The table spindle of a welding positioner runs in two 6007 bearings (62 mm outside, 14 mm wide). This part holds them on top of the tilting head. 200 a year.

Datum: the spindle axis, z = 0 at the head's top face.

- The bearings lie at z = 24 to 38 and z = −15 to −1. A 25 mm spacer separates their inner rings.
- The part stands on a 2 mm insulating pad of 74.1 mm bore, which centres it. Six M6 screws come up from below on a 92 mm circle.
- Radial loads: 4.3 kN at the upper bearing, 3.3 kN the opposite way at the lower. Axial load: 1 kN, either way.
- The shaft warms more than the housing; the bearings must not be squeezed endwise.
- A rotating skirt, 86.5 mm inside, hangs down to z = 13.5. Fixed parts begin at 54 mm radius. A gear web turns at z = −17.
- Spatter falls nearby.

A radial load of 4.3 kN over a 62 × 14 mm seat is 5 MPa, so aluminium 6061 is strong enough and saves weight high on the machine. The part is round and is turned from tube in two set-ups.

The barrel is 74 mm across and 53 mm long. It passes through the pad and stays 2 mm above the gear web. Its 104 mm flange, 10 mm thick, ends 1.5 mm below the skirt and 2 mm inside the fixed parts. The overturning moment, 156 Nm, puts about 4 × 156 / (6 × 0.092) = 1.1 kN on the worst screw, which 8.4 mm of engaged M6 thread carries.

Between the seats is one shoulder of 56 mm bore. It is 24.85 mm long against the 25 mm spacer. The upper ring is a press fit; the lower slides and has 0.15 mm of float, so a warm shaft can grow. The shoulder takes axial load in both directions.

The outside is powder coated from the flange's rim upward. The bearing seats, the threads, the flange's underside and the barrel below it are masked: a coat of 0.06 to 0.1 mm would make the barrel at least 74.12 mm across, too big for the pad's 74.1 mm bore.

The model, in OpenSCAD:

```openscad
// Bearing housing. Two 6007 seats either side of one shoulder, which is shorter than the spacer.
// The model's z = 0 is the housing's lower end, 15 mm below the head's top face; HEAD_TOP and TABLE_FACE are heights above the head's tilt axis.

$fn = 192;

HEAD_TOP = 33;
TABLE_FACE = 94;
TABLE_T = 8;
EDGE = 0.5;
FLANGE_T = 10;
SHIM_T = 2;
BEARING_D = 62;
BEARING_W = 14;
SPACER_L = 25;
HOUSING_FIT = 0.01;
FLOAT_FIT = 0.015;  // the lower outer ring slides in H7
FLOAT = 0.15;
HOUSING_D = 74;
HOUSING_SHOULDER = 56;
HOUSING_FLANGE_D = 104;
HOUSING_FLANGE_T = 10;
HOUSING_PCD = 92;
RING_WEB = 3;
PAD_T = 2;
TABLE_UNDER = TABLE_FACE - TABLE_T;
FLANGE_Z = TABLE_UNDER - RING_WEB;
SHOULDER_Z = FLANGE_Z - FLANGE_T;
HOUSING_TOP = SHOULDER_Z - SHIM_T;
HOUSING_L = 2 * BEARING_W + SPACER_L;
HOUSING_Z = HOUSING_TOP - HOUSING_L;
HOUSING_SPIGOT = HEAD_TOP + PAD_T - HOUSING_Z;
eps = 0.01;

function xy(c) = [c[0], c[1]];
function toward(a, b, d) = a + (b - a) / norm(b - a) * d;

// A square-cornered profile; a corner's third number is its chamfer.
function chamfered(corners) = let (n = len(corners)) [
    for (i = [0 : n - 1])
        let (c = corners[i], here = xy(c))
        each len(c) > 2
            ? [for (j = [i + n - 1, i + 1]) toward(here, xy(corners[j % n]), c[2])]
            : [here]
];

BORE_R = (BEARING_D - HOUSING_FIT) / 2;
FLOAT_R = (BEARING_D + FLOAT_FIT) / 2;

// Half section of the turned piece, as [radius, z]
HOUSING_PROFILE = [
    [FLOAT_R, 0, EDGE],
    [HOUSING_D / 2, 0, 1],
    [HOUSING_D / 2, HOUSING_SPIGOT],
    [HOUSING_FLANGE_D / 2, HOUSING_SPIGOT, EDGE],
    [HOUSING_FLANGE_D / 2, HOUSING_SPIGOT + HOUSING_FLANGE_T, 1],
    [HOUSING_D / 2, HOUSING_SPIGOT + HOUSING_FLANGE_T],
    [HOUSING_D / 2, HOUSING_L, 1],
    [BORE_R, HOUSING_L, EDGE],
    [BORE_R, HOUSING_L - BEARING_W],
    [HOUSING_SHOULDER / 2, HOUSING_L - BEARING_W],
    [HOUSING_SHOULDER / 2, BEARING_W + FLOAT],
    [FLOAT_R, BEARING_W + FLOAT]
];

module housing() {
    difference() {
        rotate_extrude()
            polygon(chamfered(HOUSING_PROFILE));
        for (a = [0 : 60 : 300])
            rotate([0, 0, a])
                translate([HOUSING_PCD / 2, 0, HOUSING_SPIGOT - eps])
                    cylinder(r = 3, h = HOUSING_FLANGE_T + 2 * eps);  // M6
    }
}

housing();
```
